Design the block that carries one finger's drive lever and rocker on the back of a hand exoskeleton. Origin: on the seat, under the lever's pin; x forward, z up.

- Seat: a pocket in the plate, 12.4 mm wide and 1.2 mm deep, from x = -6.2 to 27.7. The plate has 2.4 mm holes at x = 10 and 17, reached from below.
- Lever: M2 pin at (0, 7); hub 9 mm across and 6 mm wide. Its arms sweep from 47° to 170° above forward.
- Rocker: M2 pin at (23, 7). Its cheeks stand 7 mm apart, and a web joins them from 4.4 mm off the pin. Its rear face lies 2.8 mm behind the pin line.
- The rocker must stop at 73° above forward; take 1 N m there.
- Lever pin load: about 45 N with the actuator stalled.
- The finger's links must be fitted before the block goes on the plate.
- 60 a year.

Two pivots and a stop have to keep their places to each other, so I make them one piece, printed in resin with the foot down; both pivot holes are drilled afterwards.

The foot is 33.5 x 12 mm, which leaves 0.2 mm all round in the pocket. The lever's fork is 12 mm wide with a 6.4 mm gap, so each cheek is 2.8 mm thick and takes about 23 N. The cheeks run on at full height into the body that the screws hold, instead of standing free on a thin floor. The gap's floor slopes up at 47° to clear the lever at the end of its swing.

Further forward the block narrows to 6.6 mm, to pass between the rocker's cheeks. A buttress reaches 13 mm from the rocker's pin at 73°, and the web lands on it. Its back slopes down into the body, so it is deepest at its root. Two 1.75 mm pilots, 8.5 mm deep, take thread-forming screws from below.

CAD program (build123d, mm):

```python
"""Pivot block. The lever's fork, the knuckle's stop and the rocker's lug on one foot, so that a finger's chain is built on the bench.
The fork's cheeks run on at full height into the body that the screws hold."""

import math
from build123d import *

LEAD_IN = 0.3
PLAY = 0.2  # at each side of a tongue in its fork
PIVOT_HOLE = 2.1
EYE_D = 6
TONGUE_W = 2.6
BAR_W = 6.6
ROCKER_DEPTH = 5.6
LEVER_W = 4
LEVER_ARM_W = 6
LEVER_HUB_D = 9
HUB_FORK_W = 12
HUB_FORK_D = 8
SMALL_SCREW = 2.2
SMALL_PILOT = 1.75
LEVER_X, ROCKER_X, PIVOT_Z = 144, 167, 27
ROCKER_STOP = {"Little": 80, "Ring": 73, "Middle": 73, "Index": 73, "Thumb": 90.5}  # a rocker's direction on its stop: the knuckle is straight
ROCKER_STOP_REACH, STOP_TIP = 13, 2.5
BLOCK_Z, BLOCK_BACK, BLOCK_NOSE, BLOCK_SCREWS = 20, 6, 4.5, (10, 17)  # pivot blocks, from the lever pivot, but the nose from the rocker pivot
BLOCK_WAIST, BLOCK_PILOT, LEVER_SHUT = (7, 15), 8.5, 47  # where a block narrows; a lever's direction with its rod right out


def polar(origin, angle, along, up=0):
    c, s = math.cos(math.radians(angle)), math.sin(math.radians(angle))
    return origin[0] + along * c - up * s, origin[1] + along * s + up * c


def corners(sketch, *points):
    return [v for v in sketch.vertices() if any(math.dist((v.X, v.Y), p) < 0.01 for p in points)]


def bore(diameter, length):
    """A hole along Y with a lead-in at both mouths."""
    r, half = diameter / 2, length / 2
    with BuildPart() as tool:
        with BuildSketch():
            Polygon((0, -half - 1), (r + LEAD_IN, -half - 1), (r + LEAD_IN, -half), (r, LEAD_IN - half), (r, half - LEAD_IN),
                    (r + LEAD_IN, half), (r + LEAD_IN, half + 1), (0, half + 1), align=None)
        revolve(axis=Axis.Y)
    return tool.part


def plan(widths):
    """A link seen along Z: its width at each x, with the changes blended."""
    edge = [(x, w / 2) for x, w in widths]
    with BuildSketch() as outline:
        Polygon(*[(x, -y) for x, y in edge], *edge[::-1], align=None)
        if len(edge) > 2:
            fillet(corners(outline, *edge[1:-1], *[(x, -y) for x, y in edge[1:-1]]), 6)
    return outline.sketch


def slot(width, reach, eye=EYE_D):
    """The gap of a fork round a pin at the origin, running toward +X, flared at its mouth."""
    y, lip = width / 2, eye / 2
    side = [(-lip - 1, y + LEAD_IN), (-lip, y + LEAD_IN), (2 * LEAD_IN - lip, y), (reach, y)]
    with BuildSketch() as gap:
        Polygon(*[(x, -v) for x, v in side], *side[::-1], align=None)
        fillet(corners(gap, (reach, y), (reach, -y)), 0.5)
    return gap.sketch


def mouth(width, eye=EYE_D, reach=None):
    """The lead-in of a fork that stands open toward +Z, round a pin along Y; its cheeks may reach beyond its eye."""
    with BuildPart() as tool:
        extrude(Rot(0, 90, 0) * slot(width, 0, 2 * reach if reach else eye), amount=eye / 2, both=True)
    return tool.part


NARROW_GAP, WIDE_GAP, LEVER_GAP, HUB_GAP = (width + 2 * PLAY for width in (TONGUE_W, BAR_W, LEVER_W, LEVER_ARM_W))


def block_outline(margin=0.0):
    """The foot of a pivot block, from the lever pivot."""
    length = BLOCK_BACK + ROCKER_X - LEVER_X + BLOCK_NOSE
    with BuildSketch() as foot:
        with Locations((length / 2 - BLOCK_BACK, 0)):
            RectangleRounded(length + 2 * margin, HUB_FORK_W + 2 * margin, 1 + margin)
    return foot.sketch


def rocker_stop(pin, direction, reach, side):
    """Root, tip and back corner of the post that a rocker's web lands on; side is 1 behind the rocker and -1 before it."""
    face = side * ROCKER_DEPTH / 2
    return [polar(pin, direction, 0, face), polar(pin, direction, reach, face), polar(pin, direction, reach, face + side * STOP_TIP)]


finger = "Index"

reach, height, room = ROCKER_X - LEVER_X, PIVOT_Z - BLOCK_Z, LEVER_HUB_D / 2 + LEAD_IN
lever, rocker, floor, top = (0, height), (reach, height), height - room, height + HUB_FORK_D / 2
with BuildPart() as block:
    with BuildSketch(Plane.XZ):
        Polygon((1 - BLOCK_BACK, floor), (reach + EYE_D / 2, floor), (reach + EYE_D / 2, height), *rocker_stop(rocker, ROCKER_STOP[finger], ROCKER_STOP_REACH, 1),
                (reach / 2, top), (0, top), polar(lever, 165, HUB_FORK_D / 2), align=None)
        for pin, eye in ((lever, HUB_FORK_D), (rocker, EYE_D)):
            with Locations(pin):
                Circle(eye / 2)
    extrude(amount=HUB_FORK_W / 2, both=True)
    extrude(plan([(-BLOCK_BACK, HUB_FORK_W), (BLOCK_WAIST[0], HUB_FORK_W), (BLOCK_WAIST[1], BAR_W), (reach + EYE_D, BAR_W)]), amount=reach, mode=Mode.INTERSECT)
    with BuildSketch(Plane.XZ):  # room for the lever to swing
        Polygon((-BLOCK_BACK, floor), (0, floor), *[polar(lever, LEVER_SHUT, r, -room) for r in (0, reach / 2)], (-BLOCK_BACK, top + 1), align=None)
        with Locations(lever):
            Circle(room)
    extrude(amount=HUB_GAP / 2, both=True, mode=Mode.SUBTRACT)
    extrude(block_outline(), amount=floor)
    chamfer(block.edges().group_by(Axis.Z)[0], LEAD_IN)
    with Locations((0, 0, height)):
        add(mouth(HUB_GAP, HUB_FORK_D), mode=Mode.SUBTRACT)
    for x, width in ((0, HUB_FORK_W), (reach, BAR_W)):
        with Locations((x, 0, height)):
            add(bore(PIVOT_HOLE, width), mode=Mode.SUBTRACT)
    with Locations(*[Pos(x, 0) * Rot(180, 0, 0) for x in BLOCK_SCREWS]):
        CounterSinkHole(SMALL_PILOT / 2, SMALL_SCREW / 2, depth=BLOCK_PILOT, counter_sink_angle=90)

result = block.part
```
